Between a bought gear motor and the sprocket of a rubber track, a short shaft must pass on 125 N m and keep the track's forces off the motor. All positions count from the motor's mounting face: its shaft, 22 h6 with a 6 × 6 key, stands 45 mm out, and its pilot 3 mm; two bearings, 35 × 62 × 14 mm with inner rings 43.8 mm across, lie at 6.5 to 20.5 and 43.5 to 57.5 mm; the sprocket's hub, bored 25 mm for an 8 × 7 × 28 key, runs from 57.5 to 98.5 mm and is clamped by an M10 end screw. The sprocket pulls sideways with up to 2.0 kN at 85.5 mm, turning at about 70 rpm in muddy surroundings; 600 a year.

The motor plugs into one end and the hub onto the other, so the shaft is hollow at the inner end and only tapped at the outer. The 25 mm neck beside the outer bearing is decisive: 2.0 kN × 28.5 mm gives 37 MPa of bending, and 125 N m gives 41 MPa of torsion, or about 45 at the keyway. C45 carries both easily, and stands the keys' pressure.

A 41 mm collar between the bearings locates both and touches only their inner rings. The 35 mm seat ends 0.5 mm short of the outer bearing's face, so the hub clamps its inner ring and not the step.

The motor's bore is 22.05 mm and 41 mm deep, and starts 4.5 mm below the motor's face, clear of its pilot. Its keyway is blind, so it is slotted, not broached, and a 4 mm wide groove lets the slotting tool run out. That groove lies under the thick collar, where it costs little strength.

It is turned from bar; the inner bearing's seat and the motor's bore are cut in one chucking, so they run true.

The part in CadQuery (millimetres):

```python
"""Drive shaft."""

import math
import cadquery as cq

PLATE_T = 12
DRIVE_BEARING = (35, 62, 14)
DRIVE_PLATE_T = PLATE_T - 0.5  # faced after welding
BLOCK_IN = -74
PILOT_H = 7
BLOCK_LIP = 2
SHAFT_D, COLLAR_D, COLLAR_L, SHAFT_SUNK = 25, 41, 23, 4.5
MOTOR_BORE, MOTOR_DEPTH, MOTOR_DRILL = 22.05, 41, (20, 43)  # E8, as in a gearbox's hollow input, for a gear motor's 22 h6 shaft
MOTOR_KEY_W, MOTOR_KEY_RISE, MOTOR_KEY_L, RELIEF_D, RELIEF_W = 6, 2.8, 33, 28.5, 4  # DIN 6885, 6 x 6
SHAFT_FACE = BLOCK_IN - DRIVE_PLATE_T + SHAFT_SUNK
SHAFT_IN = BLOCK_IN - PILOT_H + BLOCK_LIP
COLLAR_IN = SHAFT_IN + DRIVE_BEARING[2]
HUB_IN = COLLAR_IN + COLLAR_L + DRIVE_BEARING[2]
SHAFT_SEAT, SHAFT_SLIP, SHAFT_THREAD, SHAFT_DRILL = 35.01, 24.98, 20, 26  # k5 and g6
KEY_W = 8
KEY_H = 7
KEY_L = 28
KEY_SINK = 4
KEY_MID = -11
HUB_OUT = 13
SHAFT_OUT = HUB_OUT - 1
LEAD = 0.5


def lean(height, angle):
    return height * math.tan(math.radians(angle))


def tapped_end(d, core, thread, drill, z, way):
    """Section of a tapped hole that enters at z and runs along way, from its point to its mouth."""
    point = drill + lean(core / 2, 20)
    return [(0, z + way * point), (core / 2, z + way * drill), (core / 2, z + way * thread), (d / 2, z + way * thread), (d / 2, z + way * LEAD), (d / 2 + LEAD, z)]


SHAFT_STEP = HUB_IN - LEAD  # short of the inner ring's face, so that the hub clamps the ring


def make_drive_shaft():
    """z runs from the motor toward the hub; z = 0 is the sprocket's middle plane, 85.5 mm from the motor's mounting face. A bearing lies on each side of the collar; the buyer's gear motor plugs into the bore, 22 with a DIN 6885 keyway."""
    seat, slip, collar, bore, relief, drill = (d / 2 for d in (SHAFT_SEAT, SHAFT_SLIP, COLLAR_D, MOTOR_BORE, RELIEF_D, MOTOR_DRILL[0]))
    socket = [(0, MOTOR_DRILL[1] + lean(drill, 20)), (drill, MOTOR_DRILL[1]), (drill, MOTOR_DEPTH), (bore, MOTOR_DEPTH), (bore, MOTOR_KEY_L + RELIEF_W), (relief, MOTOR_KEY_L + RELIEF_W),
              (relief, MOTOR_KEY_L), (bore, MOTOR_KEY_L), (bore, 1), (bore + 1, 0), (seat - LEAD, 0), (seat, 1)]
    profile = ([(r, SHAFT_FACE + z) for r, z in socket]
               + [(seat, COLLAR_IN), (collar, COLLAR_IN), (collar, COLLAR_IN + COLLAR_L), (seat, COLLAR_IN + COLLAR_L), (seat, SHAFT_STEP - 1), (seat - LEAD, SHAFT_STEP), (slip, SHAFT_STEP),
                  (slip, SHAFT_OUT - 1), (slip - 1, SHAFT_OUT)]
               + tapped_end(10, 8.5, SHAFT_THREAD, SHAFT_DRILL, SHAFT_OUT, -1)[::-1])
    motor_keyway = (
        cq.Workplane("XY", origin=(0, 0, SHAFT_FACE))
        .box(bore + MOTOR_KEY_RISE, MOTOR_KEY_W, MOTOR_KEY_L, centered=(False, True, False))
    )
    hub_keyway = (
        cq.Workplane("YZ", origin=(SHAFT_D / 2 - KEY_SINK, 0, KEY_MID))
        .slot2D(KEY_L, KEY_W, 90)
        .extrude(KEY_H)
    )
    return (
        cq.Workplane("XZ")
        .polyline(profile)
        .close()
        .revolve(360, (0, 0, 0), (0, 1, 0))
        .cut(motor_keyway)
        .cut(hub_keyway)
    )


result = make_drive_shaft()
```
